Vacuum reaches a spin coater's rotating spindle through a sealed chamber between two lip seals, and this part keeps those seals 22 mm apart while letting the air through. It stands still in a 35 mm housing bore, round a 22 mm shaft that turns at up to 6,000 rpm; the seals' cases, 32 mm across above and 35 mm below, have flat backs that begin at 26 mm diameter. Halfway between the seals, 11 mm from either, the shaft has a 4 mm cross hole and the housing a 4 mm port, whose angle to this part can't be controlled at assembly; at 85 kPa below atmosphere the air outside pushes the lower seal inward with about 50 N, and the yearly need is 200.

Air has to get from a turning hole to a fixed port, whatever way round the ring was dropped in. So the outside is waisted to 31 mm over the middle 14 mm. In the 35 mm bore that leaves a channel 2 mm deep all round, 28 mm² in section against the port's 12.6 mm². One 5 mm drilling through both walls feeds it from any angle.

The 26 mm bore stays 2 mm clear of the shaft and still backs the seal cases over almost their whole flat width. A 4 mm land at each end, 34.8 mm across, centres the ring with 0.1 mm of play a side, so it slides in by hand.

Strength hardly matters. At the cross holes about 200 mm² of wall carries the 50 N, which is 0.25 MPa. I take 6061 because it turns quickly from bar. The length is what counts, so both ends are faced to 22 mm.

The part in FreeCAD (millimetres):

```python
"""Seal spacer."""

import FreeCAD as App
import Part
from FreeCAD import Vector

SPACER_D, SPACER_L, SPACER_BORE, SPACER_WAIST, SPACER_LAND, SPACER_HOLE = 34.8, 22, 26, 31, 4, 5


def barrel(d, z0, z1):
    """Makes a cylinder between two heights."""
    return Part.makeCylinder(d / 2, abs(z1 - z0), Vector(0, 0, min(z0, z1)))


spacer = barrel(SPACER_WAIST, 0, SPACER_L)
for z in (0, SPACER_L - SPACER_LAND):
    spacer = spacer.fuse(barrel(SPACER_D, z, z + SPACER_LAND))
spacer = spacer.removeSplitter()
spacer = spacer.cut(barrel(SPACER_BORE, 0, SPACER_L))
spacer = spacer.cut(
    Part.makeCylinder(SPACER_HOLE / 2, SPACER_D, Vector(-SPACER_D / 2, 0, SPACER_L / 2), Vector(1, 0, 0))
)

result = spacer.removeSplitter()
Part.show(result)
```
